We need the upper arm of a 600 kg robot, 400 a year. It links the elbow to the wrist and houses the wrist's gears in grease. The datum is the elbow axis, with x forward, y left and z up.

- Elbow reducer: face y = −140, body 360 mm, thirty M12 on 420.
- Elbow motor: face y = 126, pilot 180, four M12 on 215.
- Wrist: face x = 510, centred at z = −55, pilot 220, twenty M10 on 256.
- Motor plate: face x = −315, eight M12 at y = ±96, z = −300, −180, −20 and 110, and two 10 mm dowels at y = ±96, z = −100.
- Shaft bearing, 80 × 16 mm: x = −206 to −190, z = −55. The gears lie behind it.
- Counterweight: face y = 124, four M16 at x = −290 and −245, z = −252 and 88.
- Elbow stops: the elbow turns from −100° to 144°, where 0° is in line with the link arm. At each end a lug on the arm, 262 mm from the axis at y = −156, meets the link arm's lug through a buffer 40 mm high. One of the two buffers screws into the arm with M10.
- Conduit clamp: face z = 114, two M8 at x = 213 and 311, y = −42.
- Supplementary loads: face y = 120, two M12 at x = 305, z = 42 and −162.
- Zeroing gauge: face y = −96, one M12 × 1 at x = −60, z = −274, through to y = −134. The gauge screws in towards the link arm.

The wrist face carries 8 kN and 5.7 kNm at rest, and twice that in starts. The arm hangs far from the shoulder, so weight matters.

Weight far from the shoulder decides the material: A356 aluminium, sand cast round cores. A closed shell with 16 mm walls carries the load and keeps the grease in.

The shell follows what it holds. At the rear it is about 506 mm high and 240 mm wide, for the row of gears. At the wrist it is about 280 mm round. Near the front the section modulus is about π × 132² × 16 = 876,000 mm³, so 5.7 kNm gives 6.5 MPa and a start about 13 MPa. Stiffness and sound casting set the wall, not strength.

A bulkhead 28 mm thick closes the gear room and holds the shaft bearing in a seat 16 mm deep. Thick rails inside the rear walls take the motor plate's screws. Their threads are 26 mm deep because aluminium threads are weak.

Only the seats are milled, from four sides. They carry 4 mm of stock.

The part in build123d (millimetres):

```python
"""Arm."""

import functools
import math
from typing import NamedTuple
from build123d import *

X, Y, Z = Vector(1, 0, 0), Vector(0, 1, 0), Vector(0, 0, 1)
WRIST_DROP = 55
RANGE = {"A1": (-185, 185), "A2": (-130, 20), "A3": (-100, 144), "A4": (-350, 350), "A5": (-120, 120), "A6": (-350, 350)}
STOCK = 4  # left on castings where they are machined
PRESS, SLIP, LEAD = 0.02, 0.05, 0.8  # interference of a press fit, play of a pilot, lead-in chamfer
MOTOR_CHAMFER = 2.1
PORT_PLUG = 8
PITCH = {3: 0.5, 4: 0.7, 5: 0.8, 6: 1, 8: 1.25, 10: 1.5, 12: 1.75, 16: 2, 20: 2.5, 24: 3}


def around(count, start=0):
    return tuple(start + 360 * k / count for k in range(count))


def in_threes(count, step):
    return tuple(third + step * (k - (count - 1) / 2) for third in around(3) for k in range(count))


class Bolts(NamedTuple):
    m: int
    pcd: float
    angles: tuple


class Reducer(NamedTuple):
    """A cycloidal reducer along z: its flange's seat is at 0, and its output face at nose."""

    flange_d: float
    flange: float
    body_d: float
    back: float
    front: float
    nose: float
    output_d: float
    case_bolts: Bolts
    output_bolts: Bolts
    through: bool  # the output's bolts pass through it from behind
    sun_d: float
    bore: float


class Motor(NamedTuple):
    """A servo motor along z: its flange's face is at 0, and its shaft points to +z."""

    side: float
    length: float
    flange: float
    pilot_d: float
    shaft_d: float
    shaft: float
    key: tuple
    bolts: Bolts
    rated: float
    peak: float


A3_GEAR = Reducer(450, 28, 360, 65, 45, 65, 330, Bolts(12, 420, around(30, 6)), Bolts(16, 280, around(24, 7.5)), False, 38, 50)
A4_GEAR = Reducer(280, 22, 230, 55, 44, 82, 232, Bolts(10, 256, around(20, 9)), Bolts(12, 160, in_threes(5, 15)), True, 68, 60)
MAIN_MOTOR = Motor(190, 295, 16, 180, 32, 58, (10, 8, 45), Bolts(12, 215, around(4, 45)), 50, 150)
MOTOR_PILOT = 4


def facing(way, x=0, y=0, z=0):
    """The plane through a point that looks along an axis."""
    return Plane((x, y, z), x_dir=Y if abs(way.X) > 0.5 else X, z_dir=way)


def spots(plane, bolts, height=0):
    return [plane.from_local_coords((*polar(bolts.pcd / 2, a), height)) for a in bolts.angles]


def polar(r, angle, x=0, y=0):
    return x + r * math.cos(math.radians(angle)), y + r * math.sin(math.radians(angle))


def back_of(plane, height=0):
    """The same plane, raised by height and looking the other way."""
    return Plane(plane.origin + plane.z_dir * height, x_dir=plane.x_dir, z_dir=-plane.z_dir)


class Seat(NamedTuple):
    """A round face or bore that is machined: plane is its floor, deep its depth, raw the hole that is there already."""

    name: str
    plane: Plane
    d: float
    deep: float
    raw: float = 0
    island: float = 0
    kind: str = "face"  # "face" is walled, "open" runs out on all sides, "fit" is a bore with a lead-in
    run: Vector = Vector()  # a long pad: its round ends lie so far to each side of the middle
    lead: float = LEAD


class Holes(NamedTuple):
    """Holes that are drilled against way, from their points down."""

    name: str
    way: Vector
    points: list
    d: float
    depth: float
    pitch: float = 0
    sink: float = 0  # diameter of a counterbore or spot face, whose floor the points lie on
    high: float = 1  # how far above the points the metal may stand
    reamed: bool = False
    point: float = 140  # the drill's angle


def tapped(name, way, points, m, depth, **more):
    return Holes(name, way, points, m, depth, **{"pitch": PITCH.get(m), **more})


CLAMP_GAP = 98
BUFFER_H = 40
A3_STOP_R, A3_STOP_Y, A3_LUG = 262, -156, (-110, -70)
A3_STOPS = (A3_LUG[1] + RANGE["A3"][1] - 90, A3_LUG[0] + RANGE["A3"][0] - 90)
A3_SEAT, A3_MOTOR, A3_BOSS_R = facing(-Y, y=-140), facing(-Y, y=126), 229
ARM_REAR = -315
ARM_FRONT = 510
ARM_WALL = 16
ARM_ROWS = [(ARM_REAR - STOCK, -348, 158, 120, 6.5), (-200, -316, 160, 121, 4.6), (-50, -270, 153, 122, 3.9), (100, -238, 134, 123, 3.6), (250, -217, 106, 125, 3.1), (390, -203, 91, 132, 2.4), (ARM_FRONT + STOCK, -195, 85, 140, 2)]  # x, bottom, top, half width, fullness
ARM_CAP_X, ARM_CAP_D, ARM_CAP_Y, ARM_BOSSES = 269, 90, 126, ((305, 42), (305, -162))
ARM_CLAMP = (262, -42, 114)
BULKHEAD = (-206, -178)
PLATE_BOLTS = [(y, z) for y in (-96, 96) for z in (-300, -180, -20, 110)]
WEIGHT_SEAT = 124
WEIGHT_PADS = (-252, 88)
WEIGHT_BOLTS = [(x, z) for x in (-290, -245) for z in WEIGHT_PADS]
HOUSING_BOLTS = A4_GEAR.case_bolts._replace(angles=around(20))
MOTOR_Z = {"A4": 60, "A5": -100, "A6": -260}
BEARINGS = {"6004": (20, 42, 12), "6007": (35, 62, 14), "6010": (50, 80, 16), "6302": (15, 42, 13), "61820": (100, 125, 13)}
SEAT_6004, SEAT_6007, SEAT_6010, SEAT_6302 = (BEARINGS[size][1] - PRESS for size in ("6004", "6007", "6010", "6302"))


def rounded(corners, plane=Plane.XY):
    """A closed outline through corners (u, v) or (u, v, radius)."""
    points, runs = [Vector(c[0], c[1]) for c in corners], []
    for k, corner in enumerate(corners):
        at, before, after = points[k], (points[k - 1] - points[k]).normalized(), (points[(k + 1) % len(points)] - points[k]).normalized()
        if len(corner) == 2:
            runs.append([at])
            continue
        half = math.radians(before.get_angle(after)) / 2
        reach, middle = corner[2] / math.tan(half), (before + after).normalized() * corner[2] * (1 / math.sin(half) - 1)
        runs.append([at + before * reach, at + middle, at + after * reach])
    runs, edges = [[plane.from_local_coords(p) for p in run] for run in runs], []
    for run, following in zip(runs, runs[1:] + runs[:1]):
        if len(run) == 3:
            edges.append(Edge.make_three_point_arc(*run))
        if (run[-1] - following[0]).length > 1e-5:
            edges.append(Edge.make_line(run[-1], following[0]))
    return Wire(edges)


def oblong(u0, v0, u1, v1, r):
    return [(u0, v0, r), (u1, v0, r), (u1, v1, r), (u0, v1, r)]


def grown(corners, by):
    """The outline moved outward; its corners run anticlockwise."""
    points, out = [Vector(c[0], c[1]) for c in corners], []
    for k, corner in enumerate(corners):
        a, b = (points[k] - points[k - 1]).normalized(), (points[(k + 1) % len(points)] - points[k]).normalized()
        p = points[k] + (a + b).cross(Z) * by / (1 + a.dot(b))
        out.append((p.X, p.Y, *(max(r + math.copysign(1, a.cross(b).Z) * by, 1) for r in corner[2:])))
    return out


def turned(profile, plane=Plane.XY):
    """A profile (radius, height) revolved about the plane's normal."""
    return Solid.revolve(Face(rounded(profile, Plane(plane.origin, x_dir=plane.x_dir, z_dir=-plane.y_dir))), 360, Axis(plane.origin, plane.z_dir))


def disc(d, low, high, plane=Plane.XY, bore=0):
    return turned([(bore / 2, low), (d / 2, low), (d / 2, high), (bore / 2, high)], plane)


def slab(corners, low, high, plane=Plane.XY):
    return Solid.extrude(Face(rounded(corners, plane.offset(low))), plane.z_dir * (high - low))


def stepped(corners, levels, plane=Plane.XY):
    """An outline that tapers straight from level to level: (inset, height)."""
    return Solid.make_loft([rounded(grown(corners, -inset), plane.offset(height)) for inset, height in levels], ruled=True)


def section(x, y0, y1, z0, z1, fullness, draft=2):
    """The outline across x of a casting that is parted along its middle in y: 2 is an ellipse, 7 nearly square."""
    half_y, half_z, edges = (y1 - y0) / 2, (z1 - z0) / 2, []
    lean = math.tan(math.radians(draft)) * min(fullness - 2, 1)
    for side in (1, -1):
        points = []
        for k in range(17):
            c, s = math.cos(math.pi * k / 16), math.sin(math.pi * k / 16)
            r = (abs(c) ** fullness + abs(s) ** fullness) ** (-1 / fullness)
            points.append(Vector(x, (y0 + y1) / 2 + side * half_y * r * s, (z0 + z1) / 2 + side * r * c * (half_z - lean * half_y * r * s)))
        edges.append(Edge.make_spline(points, [Vector(0, side, -side * lean), Vector(0, -side, -side * lean)]))
    return Wire(edges)


def stop_plane(centre, r, y, angle, way):
    """The face of a lug that stands a buffer's height off that angle; way is 1 where it looks clockwise."""
    u, v = polar(1, angle)
    normal = Vector(v, 0, -u) * way
    return Plane(Vector(centre[0] + r * u, y, centre[1] + r * v) - normal * BUFFER_H, x_dir=(u, 0, v), z_dir=normal)


def stop_lug(plane, inward, tail, outward=30):
    """The lug of a stop, with a rib that runs out on its flange."""
    side = Plane(plane.origin, x_dir=plane.x_dir, z_dir=plane.x_dir.cross(-plane.z_dir))
    return slab([(-inward, 0), (outward, 0, 5), (outward - 2, 34, 20), (-inward, tail)], -29, 29, side)


def stop_rib(plane, way, side, radii, heights):
    """The web that ties a buffer's lug to its flange; side lies across the joint's axis."""
    spot = side.to_local_coords(plane.origin)
    a = math.degrees(math.atan2(spot.Y, spot.X)) + way / 2
    return stepped([polar(radii[0], a), (*polar(radii[1], a), 6), (*polar(radii[1] - 2, a + 6 * way), 12), polar(radii[0] + 4, a + 26 * way)][::way], [(0, heights[0]), (1, heights[1])], side)


def cutters(cuts):
    """What the mill and the drills take off, one list of solids for each cut."""
    for cut in cuts:
        if isinstance(cut, Seat) and cut.run.length:
            r, half = cut.d / 2, cut.run.length
            yield [slab(oblong(-half - r, -r, half + r, r, r), 0, cut.deep, Plane(cut.plane.origin, cut.run, cut.plane.z_dir))]
            continue
        if isinstance(cut, Seat):
            r, inner = cut.d / 2, cut.island / 2
            mouth = [(r, cut.deep - cut.lead), (r + cut.lead, cut.deep), (r + cut.lead, cut.deep + 0.5)] if cut.kind == "fit" else [(r, cut.deep)]
            yield [turned([(inner, 0), (r, 0), *mouth, (inner, mouth[-1][1])], cut.plane)]
            continue
        r, core, depth = cut.d / 2, (cut.d - cut.pitch) / 2, cut.depth + 3 * cut.pitch
        tip = [(0, -depth - (core / math.tan(math.radians(cut.point / 2)) if cut.d <= 25 else 0)), (core, -depth)]
        thread = [(core, -cut.depth), (r, -cut.depth)] if cut.pitch else []
        mouth = [(r, 0), (cut.sink / 2, 0), (cut.sink / 2, cut.high)] if cut.sink else [(r, cut.high)]
        yield [turned([*tip, *thread, *mouth, (0, cut.high)], Plane(point, z_dir=cut.way)) for point in cut.points]


def port_holes(planes, depth, high=2):
    """A grease port's thread, and the way behind it."""
    return [hole for plane in planes for hole in (tapped("Grease port", plane.z_dir, [plane.origin], PORT_PLUG, PORT_PLUG + 3, high=high), Holes("Grease way", plane.z_dir, [plane.origin], 6, depth, high=high, point=118))]


def motor_cuts(name, plane, motor, face_d, raw):
    """A motor's face, pilot and tapped holes."""
    out = back_of(plane)
    return [Seat(f"{name} face", out, face_d, STOCK + 1, raw), Seat(f"{name} pilot", out.offset(-MOTOR_PILOT - 1), motor.pilot_d + SLIP, MOTOR_PILOT + 1, raw, kind="fit", lead=MOTOR_CHAMFER),
            tapped(f"{name} screws", out.z_dir, spots(plane, motor.bolts), motor.bolts.m, 2 * motor.bolts.m - 2)]


def reducer_cuts(name, plane, gear, face_d):
    """A reducer's seat and the bore for its body."""
    raw = gear.body_d - 2 * STOCK
    return [Seat(f"{name} seat", plane, face_d, STOCK + 1, raw), Seat(f"{name} bore", plane.offset(-gear.back - 1), gear.body_d + SLIP, gear.back + 1, raw, kind="fit")]


def buffer_cuts(planes):
    return [tapped("Buffer", plane.z_dir, [plane.origin], 10, 18) for plane in planes]


def gear_room(plane, gear, through, raw, gap=5):
    """The cored room for a reducer's body, and the hole for its input shaft."""
    r = gear.body_d / 2 - STOCK
    return turned([(0, 12), (r, 12), (r, 1 - gear.back - gap), (r - 1, -gear.back - gap), (raw / 2, -gear.back - gap), (raw / 2, -through), (0, -through)], plane)


ARM_BUFFER, ARM_STOP = (stop_plane((0, 0), A3_STOP_R, A3_STOP_Y, a, way) for a, way in zip(A3_STOPS, (1, -1)))
A3_PORTS = [Plane(Vector(A3_BOSS_R - 4, -108, 0).rotate(Axis.Y, -a), z_dir=Vector(4, -3, 0).rotate(Axis.Y, -a)) for a in (120, -72)]  # they slant in behind the reducer
ARM_MOUTH, ARM_BACK = facing(X, ARM_FRONT, 0, -WRIST_DROP), facing(-X, ARM_REAR, 0, MOTOR_Z["A5"])
ARM_CAP, ARM_PILOT_D, ARM_PILOT = facing(Y, ARM_CAP_X, ARM_CAP_Y, -WRIST_DROP), 220, 8
ARM_CLAMP_SCREWS = [Vector(ARM_CLAMP) + X * side * CLAMP_GAP / 2 for side in (-1, 1)]
PLATE_DOWELS, DOWEL_D = [(-96, -100), (96, -100)], 10  # both dowels are pressed into the arm
A3_GAUGE, GAUGE_LUG = facing(Y, -60, -96, -274), 38
ARM_CUTS = [
    Seat("Rear face", ARM_BACK, 600, STOCK + 1, kind="open"),
    Seat("Bearing seat", facing(-X, BULKHEAD[0] + BEARINGS["6010"][2], 0, -WRIST_DROP), SEAT_6010, BEARINGS["6010"][2], 70, kind="fit"),
    tapped("Motor plate screws", -X, [Vector(ARM_REAR, y, z) for y, z in PLATE_BOLTS], 12, 26),
    Holes("Motor plate dowels", -X, [Vector(ARM_REAR, y, z) for y, z in PLATE_DOWELS], DOWEL_D, 18, reamed=True),
    Seat("Front face", ARM_MOUTH, 290, STOCK + 1, ARM_PILOT_D - 2 * STOCK),
    Seat("Front pilot", ARM_MOUTH.offset(-ARM_PILOT - 2), ARM_PILOT_D + SLIP, ARM_PILOT + 2, ARM_PILOT_D - 2 * STOCK, kind="fit"),
    tapped("Wrist screws", X, spots(ARM_MOUTH, HOUSING_BOLTS), 10, 24),
    *reducer_cuts("A3", A3_SEAT, A3_GEAR, 2 * A3_BOSS_R + 2),
    Seat("Seal bore", A3_SEAT.offset(-A3_GEAR.back - 15), 52, 10, 42, kind="fit"),
    tapped("A3 case bolts", -Y, spots(A3_SEAT, A3_GEAR.case_bolts), 12, 26),
    *motor_cuts("A3 motor", A3_MOTOR, MAIN_MOTOR, 280, 90),
    Seat("Cap face", ARM_CAP, 116, STOCK + 1, ARM_CAP_D - 2 * STOCK), Seat("Cap bore", ARM_CAP.offset(-14), ARM_CAP_D, 14, ARM_CAP_D - 2 * STOCK, kind="fit"),
    tapped("Supplementary load", Y, [Vector(x, 120, z) for x, z in ARM_BOSSES], 12, 16, sink=26, high=STOCK + 1),
    *(Seat("Counterweight pad", facing(Y, -268, WEIGHT_SEAT, z), 63, STOCK + 1, run=X * 36) for z in WEIGHT_PADS),
    tapped("Counterweight bolts", Y, [Vector(x, WEIGHT_SEAT, z) for x, z in WEIGHT_BOLTS], 16, 31),
    tapped("Clamp screws", Z, ARM_CLAMP_SCREWS, 8, 26),
    tapped("Gauge cartridge", -Y, [A3_GAUGE.offset(-GAUGE_LUG).origin], 12, GAUGE_LUG + 2, pitch=1),
    *port_holes(A3_PORTS, 65, high=9), *buffer_cuts([ARM_BUFFER])]


def arm_loft(wall=0, past=0):
    rows = [(x + past * ((k == len(ARM_ROWS) - 1) - (k == 0)), wall - half, half - wall, low + wall, high - wall, n) for k, (x, low, high, half, n) in enumerate(ARM_ROWS)]
    return Solid.make_loft([section(*row) for row in rows])


@functools.cache
def arm_body():
    side, seat = facing(-Y), -A3_SEAT.origin.Y
    with BuildPart() as arm:
        add(arm_loft())
        add(turned([(0, 10), (120, 10), (204, 72, 30), (A3_BOSS_R, 98, 16), (A3_BOSS_R - 1, seat + STOCK), (0, seat + STOCK)], side))
        for plane, way, outward in ((ARM_BUFFER, 1, 30), (ARM_STOP, -1, 10)):
            add([stop_lug(plane, 26, 60, outward), stop_rib(plane, way, side, (A3_BOSS_R - 20, A3_STOP_R + outward - 4), (100, seat - 3))])
        add(stepped([(-120, -180), (-80, -292, 18), (-36, -292, 18), (10, -205)], [(0, -A3_GAUGE.origin.Y), (1, GAUGE_LUG - A3_GAUGE.origin.Y)], side))
        add(stepped(oblong(-104, -104, 104, 104, 16), [(0, 70), (3, A3_MOTOR.origin.Y + STOCK)], facing(Y)))
        add(turned([(0, -30), (60, -30), (55, STOCK, 2), (0, STOCK)], ARM_CAP))
        add([turned([(0, -40), (23, -40), (19, STOCK, 3), (0, STOCK)], facing(Y, x, 120, z)) for x, z in ARM_BOSSES])
        add([stepped(oblong(-46, -24, 46, 24, 16), [(0, -40), (2, STOCK)], facing(Y, -268, WEIGHT_SEAT, z)) for z in WEIGHT_PADS])
        add(stepped(oblong(-62, -22, 62, 22, 10), [(0, -26), (1, 0)], facing(Z, *ARM_CLAMP)))
    return arm.part


def arm_room():
    """The room inside the arm: the gear case behind the bulkhead, and the tube for the wrist's shafts."""
    with BuildPart() as room:
        add(arm_loft(ARM_WALL, 2))
        add(slab(oblong(-150, -400, 150, 200, 1), BULKHEAD[0], BULKHEAD[1], facing(X)), mode=Mode.SUBTRACT)
        add([slab(oblong(side * 124 - 42, -400, side * 124 + 42, 200, 8), ARM_REAR - 10, BULKHEAD[0] - 14, facing(X)) for side in (-1, 1)], mode=Mode.SUBTRACT)
        add(turned([(ARM_PILOT_D / 2 - STOCK, 10), (ARM_PILOT_D / 2 - STOCK, -36, 6), (150, -80), (150, 10)], ARM_MOUTH), mode=Mode.SUBTRACT)
        add(turned([(0, 0), (A3_BOSS_R - 2, 0), (A3_BOSS_R - 2, -44), (188, -A3_GEAR.back - 20, 10), (0, -A3_GEAR.back - 20)], A3_SEAT), mode=Mode.SUBTRACT)
        add(disc(250, 0, 32, A3_MOTOR), mode=Mode.SUBTRACT)
        add(disc(70, -30, 30, facing(X, BULKHEAD[0] + 14, 0, -WRIST_DROP)))
    return room.part


def arm_casting():
    with BuildPart() as arm:
        add(arm_body())
        add(arm_room(), mode=Mode.SUBTRACT)
        add([gear_room(A3_SEAT, A3_GEAR, A3_GEAR.back + 30, 42), disc(90, -10, 40, A3_MOTOR), disc(ARM_CAP_D - 2 * STOCK, -40, 10, ARM_CAP)], mode=Mode.SUBTRACT)
    return arm.part


blank = arm_casting()
cuts = ARM_CUTS

with BuildPart() as piece:
    add(blank)
    for kind in (Seat, Holes):
        if solids := [solid for group in cutters(cut for cut in cuts if isinstance(cut, kind)) for solid in group]:
            add(solids, mode=Mode.SUBTRACT, clean=False)

result = piece.part
```
